Seal the encoder cover of a servo motor against its rear bracket, to IP67. 20,000 a year.

The bracket's face is flat. The cover has a seat 1.55 mm deep in its foot, and the metal beside the seat bears on the bracket up to 51 mm above the axis, so that depth is fixed once four M4 screws are tight. Seen along the motor's axis, the seat is a circle of 44.5 mm radius joined to a 45 mm wide strip that runs up to the cover's top edge, 65 mm above the axis, and is open there. The chamber to be sealed is a circle of 40.1 mm radius joined to a 35.7 mm wide strip that ends 61 mm above the axis.

Expect oil mist, washing and a warm housing. The cover comes off for encoder service.

With the depth fixed by metal, only the sheet's thickness sets the squeeze. A 2 mm NBR sheet in 1.55 mm is compressed by 22%, and a sheet 0.2 mm thin still by 14%. NBR stands the oil.

The outline follows the seat but stays 0.4 mm inside it, because squeezed rubber has to go somewhere; if it filled the seat, it would hold the cover off the bracket. Inside, the edge follows the chamber. That leaves a band about 4 mm wide all the way round, including the top, where it ends level with the cover's edge at 65 mm.

It is one closed loop without joints, cut flat with a steel-rule die. Such a die is cheap to make for an odd shape like this. The screws lie outside the band, so it needs no holes.

CAD program (CadQuery, mm):

```python
"""Cover gasket."""

import cadquery as cq

SIDE = 130
SIGNAL_TOP = 88
GASKET_T = 2
GASKET_PLAY = 0.4
HOOD_SEAT_R, HOOD_SEAT_W = 44.5, 45  # the gasket lies in this seat, and the foot round it bears on the bracket
HOOD_R = 42.5
HOOD_WALL = 2.4
TURRET_W, TURRET_ROOF = 40.5, 5
SIGNAL_SHELL = (38, 29.4, 31.75, 28.6, 30, 19)  # size 20, 1 1/4-18 UNEF
SHELL_FLANGE_T = 3.2
SHELL_GASKET_GAP = 0.8
SIGNAL_SEAT = SIGNAL_TOP - SIGNAL_SHELL[5] - SHELL_FLANGE_T
TURRET_TOP = SIGNAL_SEAT - SHELL_GASKET_GAP


def hood_room(height):
    width = TURRET_W - 2 * HOOD_WALL
    top = TURRET_TOP - TURRET_ROOF + 1
    return (
        cq.Workplane("XY")
        .circle(HOOD_R - HOOD_WALL)
        .extrude(height)
        .union(cq.Workplane("XY").box(width, top, height, centered=(True, False, False)))
        .edges("|Z")
        .filter(lambda e: e.Center().y > width / 2)  # the turret's corners and its joints with the round
        .fillet(2.5)
    )


def hood_seat(top, height, play=0):
    return (
        cq.Workplane("XY")
        .circle(HOOD_SEAT_R - play)
        .extrude(height)
        .union(cq.Workplane("XY").box(HOOD_SEAT_W - 2 * play, top, height, centered=(True, False, False)))
    )


gasket = hood_seat(SIDE / 2, GASKET_T, GASKET_PLAY).cut(hood_room(GASKET_T))

result = gasket
```
